Design the fixed inboard length of a front rotor arm for a folding spraying drone. It links the body clamp to the fold hinge.

All distances run from the aircraft's centre along the arm. The clamp holds the arm in two rings of 35.0 mm bore, from 82.5 to 89.5 mm and from 132.5 to 139.5 mm, and a locating M3 screw enters from above at 86 mm. The hinge has a socket that narrows from 36.0 mm at its mouth, at 234 mm, to 35.0 mm at 284 mm, where it stops the tube's end; M3 screws enter it from above and below at 243 and 268 mm. Keep the root end beyond 70 mm, so that the wiring can turn out of it.

The wiring passes inside, and its slack lies there in a coil about 30 mm across. The rotor lifts 147 N at 650 mm. Spray can reach the outside. Quantity: 800 a year, two per aircraft.

The bending moment peaks where the arm leaves the clamp: 147 N x 0.5105 m = 75 N m. Drawn 6061-T6 tube, 34.925 mm outside with a 1.5 mm wall, sees 59 MPa there. It slides into both bores as drawn, and its 31.9 mm inside takes the coil.

At the first pair of hinge screws the moment is 60 N m. With both holes taken out of the section that gives 54 MPa, and a threefold peak at a hole is still well below yield.

The tube is sawn to 206 mm, from 78 to 284 mm. The root thus stands 4.5 mm proud of the clamp, and the other end meets the hinge's stop. All five holes are 3.3 mm, drilled in one jig: one on top 8 mm from the root, and pairs at 165 and 190 mm. Anodising follows the drilling, so the holes are protected too.

The model, in CadQuery:

```python
"""Front inner tube. x runs outward from its root end, which lies 78 mm from the aircraft's centre; z is up."""

import cadquery as cq

ARM_D = 34.925
ARM_WALL = 1.5
CLAMP_R = 111
CLAMP_RING_XS = (-25, 25)
HINGE_R = 288
TUBE_STOP = -4
HINGE_SCREW_XS = (-45, -20)
INNER_START = 78
INNER_LENGTH = HINGE_R + TUBE_STOP - INNER_START
HOLE_D = 3.3

tube = cq.Workplane("YZ").circle(ARM_D / 2).circle(ARM_D / 2 - ARM_WALL).extrude(INNER_LENGTH)

# The clamp screw enters through the top wall only
clamp_hole = (
    cq.Workplane("XY")
    .center(CLAMP_R + CLAMP_RING_XS[0] - INNER_START, 0)
    .circle(HOLE_D / 2)
    .extrude(ARM_D)
)

# The hinge screws enter through both the top and bottom walls
hinge_holes = (
    cq.Workplane("XY")
    .pushPoints([(HINGE_R + x - INNER_START, 0) for x in HINGE_SCREW_XS])
    .circle(HOLE_D / 2)
    .extrude(ARM_D, both=True)
)

result = tube.cut(clamp_hole).cut(hinge_holes)
```
